A mains induction motor turns a disk spindle through a flat belt. Design the pulley on the motor's shaft.

- The motor runs at 3,400 rpm when the disk turns at 2,400 rpm.
- The spindle's pulley is 50 mm in diameter; the belt is 12 mm wide and 1 mm thick, pulled to 25 N.
- The shaft points down. It is 12 mm in diameter, with a flat 5 mm from its axis.
- Datum is the shaft's lower end: the belt's middle runs 19.5 mm above it, and a fan housing begins 47 mm above it. Below the end there is 48 mm of free height.
- Torque is up to 0.25 N m, the motor's full 90 W.
- The pulley must come off with a hand tool from below or the side.
- Dry indoor air; 3,000 a year.

The speeds fix the diameter. The belt's middle runs half a millimetre outside each rim, so the pitch diameter is 51 x 2,400 / 3,400 = 36 mm, and the rim is 35 mm.

I turn it from 6061-T6 bar, which is light on the overhung shaft and quick to cut. The rim is 17 mm wide, leaving 2.5 mm each side of the belt. Its edges fall to 34.2 mm, and this crown keeps the belt centred without flanges.

An M5 set screw bears on the shaft's flat. The edge of its tip, about 1.8 mm off the centre line, takes the 0.25 N m with about 140 N. It sits in a 24 mm boss below the rim, where a key reaches it from the side. The boss wall is 6 mm, and the screw engages six threads of it. A smaller 21 mm boss continues above the rim, so the bore is 32 mm long, 2.7 shaft diameters, and the pulley sits square.

The model, in OpenSCAD:

```openscad
// Motor pulley. z = 0 is its lower end, 1 mm above the shaft's lower end.

$fn = 96;

LOWER_Z = 86;
SHAFT_D = 12;
MOTOR_PULLEY_D = 35;
PULLEY_Z = 54;
PULLEY_RIM = [10, 27];
PULLEY_BOSS = [24, 21];
GRUB_Z = 5;

// Revolves a profile of [diameter, z] about Z.
module turned(profile) {
    rotate_extrude()
        polygon([for (p = profile) [p[0] / 2, p[1]]]);
}

PULLEY_H = LOWER_Z - PULLEY_Z;

module pulley(d) {
    low = PULLEY_RIM[0];
    top = PULLEY_RIM[1];
    boss = PULLEY_BOSS[0];
    shoulder = PULLEY_BOSS[1];

    difference() {
        turned([
            [SHAFT_D, 0],
            [boss - 1, 0],
            [boss, 0.5],
            [boss, low],
            [d - 0.8, low],
            [d, low + 3],
            [d, top - 3],
            [d - 0.8, top],
            [shoulder, top],
            [shoulder, PULLEY_H],
            [SHAFT_D, PULLEY_H]
        ]);
        translate([0, 0, GRUB_Z])
            rotate([0, 90, 0])
                cylinder(d = 5, h = d);
    }
}

pulley(MOTOR_PULLEY_D);
```
